Design the fixed foot of a floor-standing welding robot, 1,500 a year. Heights are from the floor; positions from the vertical swing axis.

- Floor: four M16 bolts on a 300 mm square.
- Swing reducer: stands on a face at 66 mm; 150 mm spigot, nine M10 threads on a 110 mm circle, 10 mm dowel at 55 mm radius. Its grease must drain from outside.
- Cable tube: 52 mm, pressed in on the axis, with a 76 mm collar, 3.8 mm thick, that has three 6 mm grease holes on a 62 mm circle. Cables up to 15 mm reach the tube from behind.
- Turning parts sweep to 147 mm radius, down to 76 mm height. The turret's rim passes at 148 mm.
- Stop block: foot 28 × 88 mm, underside at 63 mm, centred 133 mm behind the axis, two M10 screws 60 mm apart. It takes 29 kN sideways.
- Connector plate: 200 × 114 mm, upright, 290 mm behind the axis, lower edge at 10 mm.
- Lid: 105 × 218 mm, closes the cable room at 128 mm, four M5 screws on 75 × 188 mm.
- Earth wire: ring terminal under an M6 screw in the cable room.

Overturning moment 1.8 kN m. Spatter and dust.

The base holds a precise reducer seat, a grease passage and a cable room in one body, so I sand cast it in iron and mill the seats. Weight does no harm down here.

The foot is 346 mm square, 26 mm thick under the bolt heads. Overturning pulls about 1800 / (2 × 0.3) = 3 kN on each bolt, which M16 holds easily.

A drum with a wall of about 7 mm at its rim surrounds the turning parts and ends at 143 mm, 5 mm under the turret. Its deck is 10 mm thick, but 20 mm under the reducer. Under the stop block it is 18 mm, and the block sits in a pocket, so the 29 kN doesn't rest on two screws alone.

The dowel gets a radial slot: the spigot centres, the dowel only clocks. A groove round the tube leads the grease to an M12 plug in the drum's side. The box behind, open on top and at the rear, leaves room to bend the cables.

The model, in CadQuery:

```python
"""Base."""

import math
import cadquery as cq

UP, DOWN, AHEAD, BACK, LEFT, RIGHT = (0, 0, 1), (0, 0, -1), (1, 0, 0), (-1, 0, 0), (0, 1, 0), (0, -1, 0)


def spot(way, level, a=0, b=0):
    """The point at level on the axis of way; a and b are its other two coordinates, in the order x, y, z."""
    if way[0]:
        return level, a, b
    if way[1]:
        return a, level, b
    return a, b, level


def facing(way, level, a=0, b=0):
    return cq.Plane(origin=spot(way, level, a, b), xDir=LEFT if way[0] else AHEAD, normal=way)


def polar(radius, angle):
    return radius * math.cos(math.radians(angle)), radius * math.sin(math.radians(angle))


def ring(d, count, start=0):
    return [polar(d / 2, start + 360 * k / count) for k in range(count)]


def grid(first, second):
    return [(a, b) for a in first for b in second]


def rect(a0, a1, b0, b1, r=0):
    return [(a0, b0, r), (a1, b0, r), (a1, b1, r), (a0, b1, r)]


def mirrored(half):
    """An outline from its half on the positive side of the second coordinate."""
    return [*half, *((c[0], -c[1], *c[2:]) for c in half[::-1] if c[1])]


def inset(corners, by):
    """The outline moved inward all round; rounded corners keep their centres where they can."""
    points = [cq.Vector(c[0], c[1]) for c in corners]
    turn = math.copysign(1, sum(p.cross(q).z for p, q in zip(points, points[1:] + points[:1])))
    moved = []
    for k, corner in enumerate(corners):
        come = (points[k] - points[k - 1]).normalized()
        go = (points[(k + 1) % len(points)] - points[k]).normalized()
        p = points[k] + cq.Vector(0, 0, turn).cross(come + go) * (by / (1 + come.dot(go)))
        r = corner[2] if len(corner) > 2 else 0
        moved.append((p.x, p.y, r and max(r - by * math.copysign(1, turn * come.cross(go).z), min(r, 3))))
    return moved


def outline(plane, corners):
    """A closed wire through corners (a, b), or (a, b, radius) where the corner is rounded."""
    points, ends = [cq.Vector(c[0], c[1]) for c in corners], []
    for k, corner in enumerate(corners):
        p, r = points[k], corner[2] if len(corner) > 2 else 0
        if not r:
            ends.append((p,))
            continue
        back, on = (points[k - 1] - p).normalized(), (points[(k + 1) % len(points)] - p).normalized()
        half = math.acos(max(-1, back.dot(on))) / 2
        ends.append((
            p + back * (r / math.tan(half)),
            p + (back + on).normalized() * (r / math.sin(half) - r),
            p + on * (r / math.tan(half)),
        ))
    drawing = cq.Workplane(plane).moveTo(ends[0][0].x, ends[0][0].y)
    for here, ahead in zip(ends, ends[1:] + ends[:1]):
        if len(here) == 3:
            drawing = drawing.threePointArc(here[1], here[2])
        if (ahead[0] - here[-1]).Length > 1e-4:
            drawing = drawing.lineTo(ahead[0].x, ahead[0].y)
    return drawing.close()


def sketch(way, level, corners):
    """An outline on the plane that faces way, given in the piece's own coordinates."""
    plane = facing(way, level)
    side = sum(plane.yDir.toTuple())
    return outline(plane, [(c[0], c[1] * side, *c[2:]) for c in corners])


def spin(profile):
    """Revolves a profile of (radius, height) about the z axis."""
    return outline(cq.Plane.named("XZ"), profile).revolve(360, (0, 0, 0), (0, 1, 0))


def lump(level, corners, height, edge=0):
    """A drafted block that stands on its outline, or hangs from it, with its far edge rounded."""
    block = sketch(UP, level, corners).extrude(height, taper=DRAFT)
    if edge:
        block = block.faces(">Z" if height > 0 else "<Z").edges().fillet(edge)
    return block


def room(level, corners, height, edge=4):
    """A cored space with all its edges rounded."""
    return sketch(UP, level, corners).extrude(height).faces("<Z or >Z").edges().fillet(edge)


PITCH = {3: 0.5, 4: 0.7, 5: 0.8, 6: 1, 8: 1.25, 10: 1.5, 12: 1.75}  # ISO 261 coarse
TAP_DRILL = {3: 2.5, 4: 3.3, 5: 4.2, 6: 5, 8: 6.8, 10: 8.5, 12: 10.2}
CLEARANCE = {3: 3.4, 4: 4.5, 5: 5.5, 6: 6.6, 8: 9, 10: 11, 12: 13.5}  # ISO 273 medium
DRILL_POINT = 140
LEAD_IN = 0.6  # chamfer on seats and spigots
DRAFT = 1.2  # sand castings and mouldings
STOCK = 3  # on cast faces that are machined
SLOT_PLAY, SLOT_RUN = 0.04, 0.5  # of a dowel in its slot: across, and to each end
CORD, SQUEEZED = 2, 1.5  # O-rings between flat faces


def drilled(way, level, at, d, depth, sink=(), thread=0, thread_depth=0):
    """Drilled holes. Each place lies on the face that they start from and looks out of the metal.

    sink: diameter and height of a counterbore or spot face over the place; thread: size of the tap.
    """
    r = d / 2
    profile = [(0, -depth - r / math.tan(math.radians(DRILL_POINT / 2))), (r, -depth)]
    if thread:
        profile += [(r, -thread_depth), (thread / 2, -thread_depth)]
        r = thread / 2
    if sink:
        profile += [(r, 0), (sink[0] / 2, 0), (sink[0] / 2, sink[1]), (0, sink[1])]
    else:
        profile += [(r, 0.5), (0, 0.5)]
    tool = spin(profile).val()
    places = [cq.Location(facing(way, level, *p)) for p in at]
    return cq.Workplane(obj=cq.Compound.makeCompound([tool.moved(place) for place in places]))


def tapped(way, level, at, size, length, sink=()):
    return drilled(way, level, at, TAP_DRILL[size], length + 3 * PITCH[size], sink, size, length)


def seat(mouth, floor, d, fits=False):
    """A round recess under its mouth. One that fits is finished to H7 and has a lead-in."""
    r = d / 2
    lead = [(r, mouth - LEAD_IN), (r + LEAD_IN, mouth)] if fits else [(r, mouth)]
    return spin([(0, floor), (r, floor), *lead, (0, mouth)])


def flat(way, level, corners, height=8):
    """A milled face: all within the outline is taken away, to a height over the level."""
    return sketch(way, level, corners).extrude(height)


# J1 gear: hollow cycloidal reducer size 50C, 32.54:1, 490 N m
J1_NOSE_D = 150  # the carrier's spigot
J1_CARRIER_BOLTS = ring(110, 9, 30)
# ISO 2338: half of it is pressed into the reducer's carrier, and half slides into the base.
DOWEL_D, DOWEL_LENGTH, DOWEL_RADIUS, DOWEL_ANGLE = 10, 24, 55, 10
PILOT = 3
J1_RING = 80
FOOT, FOOT_T, FOOT_CORNER, FLOOR_BOLTS = 173, 28, 22, grid((-150, 150), (-150, 150))
DATUM, DATUM_HALF, DATUM_HIGH = 181, 90, 25  # locating pads on the right and in front
DRUM_R, DRUM_TOP, DRUM_WALL = 167, 143, 8
DECK_UNDER, DECK_TOP, J1_FACE = 46, 62, 66
BOX_REAR, BOX_HALF, BOX_TOP, BOX_WALL = -290, 110, 128, 7
BOX_PLAN = mirrored([(-96, 135), (-150, BOX_HALF + 1.5, 120), (BOX_REAR - STOCK - 1, BOX_HALF + 1.5, 10)])
LID_SCREWS = grid((-274, -199), (-94, 94))
LID_OPENING = rect(-274, -199, -80, 80, 12)
SOCKET_WINDOW = rect(-82, 82, 26, 112, 10)
SOCKET_PLATE_SCREWS = grid((-92, 92), (20, 67, 114))
PLINTH, PLINTH_HIGH = 2.5, 22
EARTH_AT = (-228, 2)
EARTH_FACE = 22
TUBE_D = 52
TUBE_COLLAR_D = 76
TUBE_COLLAR = 4  # depth of its recess; the collar is 0.2 thinner, so that the reducer doesn't stand on it
DRAIN_Z = 55
DRAIN_GROOVE_D = 69
DRAIN_GROOVE = 4
STOP_BLOCK_AT = (-133, 0, 63)
STOP_BLOCK = (28, 88, 18)
STOP_BLOCK_SCREWS = grid((0,), (-30, 30))
STOP_PAD_TOP, STOP_PAD = 69, rect(6 - DRUM_R, -106, -62, 62, 10)  # the block's foot is let into it


BASE_SOLE = flat(DOWN, 0, rect(-320, 210, -210, 210, 20))
BASE_CARRIER_HOLES = drilled(DOWN, DECK_UNDER + 1, J1_CARRIER_BOLTS, CLEARANCE[10], J1_FACE - DECK_UNDER + STOCK + PILOT + 1, (20, 3))
BASE_FLOOR_HOLES = drilled(UP, FOOT_T - 2, FLOOR_BOLTS, 18, FOOT_T, (32, 4))  # for M16 bolts
BASE_PAD = seat(J1_FACE + PILOT + STOCK + 1, J1_FACE + PILOT, 190)
BASE_SEATS = [
    seat(J1_FACE + PILOT, J1_FACE, J1_NOSE_D, fits=True),
    seat(J1_FACE, J1_FACE - SQUEEZED, J1_RING + 2 * CORD + 0.4),  # for an O-ring, which the grease presses outward
    seat(J1_FACE - SQUEEZED, J1_FACE - TUBE_COLLAR, TUBE_COLLAR_D + 1),
    seat(J1_FACE - TUBE_COLLAR, J1_FACE - TUBE_COLLAR - DRAIN_GROOVE, DRAIN_GROOVE_D),
    seat(J1_FACE - TUBE_COLLAR - DRAIN_GROOVE, DECK_UNDER - 1, TUBE_D, fits=True),
]
BASE_STOP_POCKET = cq.Workplane("XY", origin=STOP_BLOCK_AT).slot2D(STOP_BLOCK[1] + 0.3, STOP_BLOCK[0] + 0.3, 90).extrude(8)
BASE_STOP_HOLES = tapped(UP, STOP_BLOCK_AT[2], [(STOP_BLOCK_AT[0] + a, STOP_BLOCK_AT[1] + b) for a, b in STOP_BLOCK_SCREWS],
                         10, STOP_BLOCK_AT[2] - DECK_UNDER + 4)
# It runs along the radius: the spigot alone centres the carrier, and the dowel only clocks it.
BASE_DOWEL_SLOT = (
    cq.Workplane("XY", origin=(0, 0, J1_FACE))
    .polarArray(DOWEL_RADIUS, DOWEL_ANGLE, 360, 1)
    .slot2D(DOWEL_D + SLOT_PLAY + 2 * SLOT_RUN, DOWEL_D + SLOT_PLAY)
    .extrude(-(DOWEL_LENGTH / 2 + 1))
)
BASE_DRAIN_HOLE = drilled(LEFT, DRUM_R, [(0, DRAIN_Z)], TAP_DRILL[12], DRUM_R - 30, thread=12, thread_depth=15)
# Each axis has one on either link; at zero a gauge with two pins enters both.
BASE_ZERO_HOLE = drilled(AHEAD, DRUM_R + 2, [(0, DRUM_TOP - 11)], 3, 7)
BASE_EARTH_HOLE = tapped(UP, EARTH_FACE, [EARTH_AT], 6, 11, (20, 4))
BASE_LID_FACE = flat(UP, BOX_TOP, rect(BOX_REAR - 20, -181, -BOX_HALF - 20, BOX_HALF + 20, 12))
BASE_LID_HOLES = tapped(UP, BOX_TOP, LID_SCREWS, 5, 14)
BASE_REAR_FACE = flat(BACK, BOX_REAR, rect(-BOX_HALF - 20, BOX_HALF + 20, -20, BOX_TOP + 20, 12))
BASE_REAR_HOLES = tapped(BACK, BOX_REAR, SOCKET_PLATE_SCREWS, 5, 14)
BASE_DATUMS = [flat(way, level, rect(-DATUM_HALF - 16, DATUM_HALF + 16, -16, DATUM_HIGH + 16, 12))
               for way, level in ((AHEAD, DATUM), (RIGHT, -DATUM))]


def base_outside():
    plinth = [(max(x, BOX_PLAN[2][0]), *more) for x, *more in inset(BOX_PLAN, -PLINTH)]
    return (
        lump(-STOCK, rect(-FOOT, FOOT, -FOOT, FOOT, FOOT_CORNER), FOOT_T + STOCK, 5)
        .union(lump(-STOCK, rect(DRUM_R - 20, DATUM + STOCK, -DATUM_HALF, DATUM_HALF, 3), DATUM_HIGH + STOCK))
        .union(lump(-STOCK, rect(-DATUM_HALF, DATUM_HALF, -DATUM - STOCK, 20 - DRUM_R, 3), DATUM_HIGH + STOCK))
        .union(lump(-STOCK, BOX_PLAN, BOX_TOP + 2 * STOCK, 2))
        .union(lump(-STOCK, plinth, PLINTH_HIGH + STOCK, 2))
        .union(spin([(0, -STOCK), (DRUM_R + 1, -STOCK), (DRUM_R - 2, DRUM_TOP, 2), (0, DRUM_TOP)]))
        .union(lump(DATUM_HIGH, rect(DRUM_R - 6, DRUM_R + 4, -14, 14, 4), DRUM_TOP - DATUM_HIGH - 2))  # J1 zero mark
        .cut(spin([(0, J1_FACE + PILOT + STOCK), (88, J1_FACE + PILOT + STOCK), (92, DECK_TOP, 4),
                   (DRUM_R - DRUM_WALL - 3, DECK_TOP, 6), (DRUM_R - DRUM_WALL - 1, DRUM_TOP + 1), (0, DRUM_TOP + 1)]))
        .union(lump(DECK_TOP - 1, STOP_PAD, STOP_PAD_TOP - DECK_TOP + 1, 2))
        .union(lump(DECK_TOP - 1, rect(-9, 9, 84, DRUM_R - 6, 3), 5, 2))  # over the drain
    )


def base_rooms():
    earth_boss = spin([(0, 0), (10, 0), (8, EARTH_FACE + 2), (0, EARTH_FACE + 2)]).translate((*EARTH_AT, 0))
    return (
        spin([(0, -10), (158, -10), (156, DECK_UNDER + 6, 10), (84, DECK_UNDER + 6, 8), (76, DECK_UNDER, 8), (0, DECK_UNDER)])
        .union(room(BOX_WALL, rect(BOX_REAR + 10, -DRUM_R - 3, BOX_WALL - BOX_HALF, BOX_HALF - BOX_WALL, 8), BOX_TOP - 10 - BOX_WALL))
        .union(sketch(BACK, -100, rect(-56, 56, BOX_WALL + 1, DECK_UNDER - 1, 8)).extrude(90))
        .union(sketch(UP, BOX_TOP - 20, LID_OPENING).extrude(30))
        .union(sketch(BACK, BOX_REAR + 20, SOCKET_WINDOW).extrude(30))
        .cut(earth_boss)
        .cut(lump(DECK_TOP, rect(-11, 11, 66, DRUM_R, 4), -(DECK_TOP - DECK_UNDER + 1), 3))  # under the drain
        .cut(lump(DECK_TOP, inset(STOP_PAD, -6), -(DECK_TOP - DECK_UNDER + 1), 3))  # under the stop block
    )


base = base_outside().cut(base_rooms())
for tool in (BASE_SOLE, BASE_PAD, *BASE_SEATS, BASE_LID_FACE, BASE_REAR_FACE, *BASE_DATUMS, BASE_STOP_POCKET, BASE_STOP_HOLES,
             BASE_CARRIER_HOLES, BASE_FLOOR_HOLES, BASE_LID_HOLES, BASE_REAR_HOLES, BASE_EARTH_HOLE, BASE_DOWEL_SLOT,
             BASE_DRAIN_HOLE, BASE_ZERO_HOLE):
    base = base.cut(tool)

result = base
```
